Behind the lever socket of a 12 kV isolator, a small disc shows the switch position and lets a magnet bar the way to earth. Positions are right/up in mm from the shaft, seen from the front, in the open position.

- It is pressed on a Ø19.95 shaft with two level flats 17 mm apart, which turns 90° clockwise to close and 90° anticlockwise to earth.
- It holds a bright Ø5 pin, pressed in, that points forward and stands at the top when open. The pin must show in a Ø40 door hole and clear the lever's Ø25 socket.
- The magnet's plunger lies at 0.5 to 24.5 across. Its top is at −22.5 when it locks and at −29 when drawn back. Locked, it must stop earthing but not closing, against 30 N m.
- A switch body has its nearest corner at 7.6/25.9.
- 600 a year, dry indoor air.

The plunger decides the outline. The disc has a radius of 22 mm, so it turns 0.5 mm above the locked plunger. One quarter, at the lower left, grows to 28 mm. Turned towards earth, the edge of this heel meets the side of the plunger and reaches up to 5.5 mm below its top; with the plunger drawn back it passes with 1 mm to spare. Turned the other way, it swings clear.

A full disc of 28 mm would not work: the switch's corner is only 27 mm from the shaft.

The index pin sits 16.5 mm out. That leaves 1.5 mm to the lever's socket and 1 mm inside the edge of the door's hole. It stands over a flat of the shaft hole, where 5.5 mm of steel remains between the two.

The dial is laser cut from 5 mm S355. The shaft hole is broached, so that the flats carry the torque, and the pin's hole is reamed. Blackening makes the bright pin easy to see.

The part in build123d (millimetres):

```python
"""Isolator dial. Its pin shows the position in the door's hole; its heel meets the locking magnet on the way to earth."""

from build123d import *

SHAFT_D, SHAFT_FLATS = 20, 17
RUN = 0.05
DRIVEN = 0.08
LEVER_T = 5
PEG_D = 5
DIAL_R = 22
DIAL_HEEL = 28
INDEX_R = 16.5
CUT = Mode.SUBTRACT


def discs(points, d, mode=CUT):
    with Locations(*points):
        Circle(d / 2, mode=mode)


def double_d(d, across):
    with BuildSketch(mode=Mode.PRIVATE) as shape:
        Circle(d / 2)
        Rectangle(d + 1, across, mode=Mode.INTERSECT)
    return shape.sketch


SHAFT_SEAT = (SHAFT_D - RUN - DRIVEN, SHAFT_FLATS)  # broached hole of what is pressed onto a shaft's flats

with BuildPart() as dial:
    with BuildSketch():
        Circle(DIAL_HEEL)
        Rectangle(DIAL_HEEL, DIAL_HEEL, align=(Align.MAX, Align.MAX), mode=Mode.INTERSECT)
        Circle(DIAL_R)
        add(double_d(*SHAFT_SEAT), mode=CUT)
        discs([(0, INDEX_R)], PEG_D)
    extrude(amount=LEVER_T)

result = dial.part
```
